Background: in an air bearing spindle, a collar on the shaft runs between two bronze pads. This plate carries the front pad. Datum: its rear face and the shaft axis; angles from the horizontal, anticlockwise seen from the blade.

- Behind: a spacer ring, 51 across.
- Pad: 39.9 across, 2.5 thick, bore 29, bonded flush with the rear face. An air groove in its back has a radius of 16.75.
- Shaft: 26 across, up to 60,000 rpm, never touching.
- In front: a cover with a 32 recess, 4.4 deep, to be centred.
- On radius 22.5: seven M3 screws at 30, 75, 105, 135, 210, 260 and 330°; two 2 mm dowels at 45 and 225°, standing 2.5 out of the spacer.
- Also on radius 22.5, from behind: supply air for the pad at 298°; spent air at 272°, to blow along the shaft; spent air at 90°, to pass on to the cover.
- Film thrust up to 260 N; 0.55 MPa; water and slurry in front. Yearly need: 1,500.

Air has to turn corners inside a thin disc, and that sets its thickness. Radial drillings of 2.05 mm lie 4.4 mm from the rear face. In a 6.5 mm plate they keep 0.8 mm to the pad's recess and 1.1 mm to the front. Short axial drillings join them to the ports behind, and M2.5 plugs close their outer ends.

The plate is turned from stainless 303, for the wet nose, and lapped where it meets the spacer. That face has no chamfer, so the seam closes tightly.

The pad's recess is 2.55 deep, which leaves 0.05 mm for adhesive while the pad sets flush. Behind the pad a room of 29 mm bore collects spent air, which leaves through a 26.5 mm bore, 0.25 mm clear of the shaft all round. A 31.9 mm spigot, 2 high, centres the cover.

The part in CadQuery (millimetres):

```python
"""Front thrust plate."""

import math
import cadquery as cq

G18 = 9.73  # major diameter of a 1/8 pipe thread; this plate has none
CORE = {2.5: 2.05, 3: 2.5, 4: 3.3, 5: 4.2, 6: 5, 10: 8.5, G18: 8.8}
EDGE = 0.3  # broken edges
PLAY = 0.1
SUPPLY = 90
FRONT_VENT = 272
FRONT_FEED = 298
DUCT_D = CORE[2.5]
NOSE_D = 51
FRONT_PLATE_T = 6.5
STACK_R = 22.5
STACK_HOLE = 3.2
STACK_ANGLES, COVER_ANGLES = (30, 75, 135, 210, 260), (105, 330)  # five screws end under the cover, two pass through it
DOWEL_ANGLES = (45, 225)
DOWEL_HOLE = (2.02, 3)
FRONT_DUCT_Z = 4.4
PLUG_THREAD = 3.2
PAD_D, PAD_BORE, PAD_T, GLUE_LINE = 40, 29, 2.5, 0.05
PAD_JET_R = 16.75
PAD_RECESS, PAD_DUCT_END = PAD_T + GLUE_LINE, PAD_JET_R - 0.5
SPIGOT_D = 32
SPIGOT_L = 2
SEAL_BORE = 26.5
SEAL_ROOM = 5.5
FRONT_DUCTS = ((FRONT_FEED, PAD_DUCT_END), (FRONT_VENT, PAD_BORE / 2 - 0.5))  # angle and inner end


def polar(r, angle):
    return r * math.cos(math.radians(angle)), r * math.sin(math.radians(angle))


def pins(points, d, length):
    """Round tools that stand on the rear face."""
    return cq.Workplane("XY").pushPoints(points).circle(d / 2).extrude(length)


def radial_duct(angle, reach):
    """A plugged duct from the rim that ends in the point of a 118 degree drill."""
    rim = NOSE_D / 2
    return (
        cq.Workplane("XZ", origin=(0, 0, FRONT_DUCT_Z))
        .polyline([
            (reach - 0.3 * DUCT_D, 0),
            (reach, DUCT_D / 2),
            (rim - PLUG_THREAD, DUCT_D / 2),
            (rim - PLUG_THREAD, 2.5 / 2),
            (rim, 2.5 / 2),
            (rim, 0),
        ])
        .close()
        .revolve(360, (0, 0), (1, 0))
        .rotate((0, 0, 0), (0, 0, 1), angle)
    )


NOSE_SCREWS = [polar(STACK_R, a) for a in sorted(STACK_ANGLES + COVER_ANGLES)]
DOWELS = [polar(STACK_R, a) for a in DOWEL_ANGLES]
CENTRE = [(0, 0)]

plate = (
    cq.Workplane("XY")
    .circle(NOSE_D / 2)
    .extrude(FRONT_PLATE_T)
    .union(pins(CENTRE, SPIGOT_D - PLAY, FRONT_PLATE_T + SPIGOT_L))
    .faces(">Z")
    .edges()
    .chamfer(EDGE)
    .cut(pins(CENTRE, SEAL_BORE, FRONT_PLATE_T + SPIGOT_L))
    .cut(pins(CENTRE, PAD_D, PAD_RECESS))
    .cut(pins(CENTRE, PAD_BORE, SEAL_ROOM))
    .cut(pins(NOSE_SCREWS, STACK_HOLE, FRONT_PLATE_T))
    .cut(pins([polar(STACK_R, SUPPLY)], DUCT_D, FRONT_PLATE_T))
    .cut(pins(DOWELS, *DOWEL_HOLE))
)

duct_ends = [polar(r, a) for r, a in ((STACK_R, FRONT_FEED), (PAD_JET_R, FRONT_FEED), (STACK_R, FRONT_VENT))]
plate = plate.cut(pins(duct_ends, DUCT_D, FRONT_DUCT_Z))
for angle, reach in FRONT_DUCTS:
    plate = plate.cut(radial_duct(angle, reach))

result = plate
```
